- One of twelve plates that draw in, split and cool the arc above the contacts of a 600 V breaker pole. They stand one behind another at 7 mm pitch.
- Datum: the seat in the arc chute that the plate's top edge meets; heights count down from it.
- The chute has a slot for each plate, 61.5 x 3.5 mm at the mouth and 82 mm long. Over the top 3 mm it closes to 60 x 1.9 mm, and must grip the plate there.
- Ledges in the case, 82.8 mm down and more than 27.5 mm from the middle, must catch a plate that works loose.
- The horns of two contact fingers, together 16.3 mm wide, sweep through the row from below. They reach up to 59 mm from the seat and may not touch.
- Fault current 65 kA; 5,000 operations; indoors, 40 °C.
- Needed: 54,000 a year.

The plate has to pull an arc upward, so it must be magnetic: 2 mm DC01 steel, zinc-plated against rust. At 54,000 a year a flat blank like this is stamped.

It is 60 x 80 mm. A V-shaped notch, 44 mm wide at the foot, runs up about 45 mm. The horns carry the arc into this notch, and the steel on both sides draws it toward the narrow end. Above that, 35 mm of full plate is left to split and cool it.

Where the horns reach highest, 21 mm above the foot, the notch is still 24.8 mm wide. That leaves (24.8 - 16.3)/2 = 4.2 mm on each side.

The 2 mm thickness is pressed into the 1.9 mm end of the slot, and has play in the rest, so only the last 3 mm need force. The legs are 8 mm wide at the foot and stand over the case's ledges, so a loose plate drops less than 3 mm.

The part in FreeCAD (millimetres):

```python
"""Arc plate. z counts up from its foot; the seat in the chute, the brief's datum, is at z = 80."""

import FreeCAD as App
import Part
from FreeCAD import Vector

ARC_PLATE = [(-30, 0, 1), (-22, 0, 1), (0, 48, 2), (22, 0, 1), (30, 0, 1), (30, 80, 1), (-30, 80, 1)]

points = [Vector(x, -1, z) for x, z, radius in ARC_PLATE]
part = Part.Face(Part.makePolygon(points + points[:1])).extrude(Vector(0, 2, 0))

# each corner is rounded to its third number
for x, z, radius in ARC_PLATE:
    corner = Vector(x, 0, z)
    edges = [e for e in part.Edges if e.CenterOfMass.distanceToPoint(corner) < 0.001]
    part = part.makeFillet(radius, edges)

result = part
Part.show(result)
```
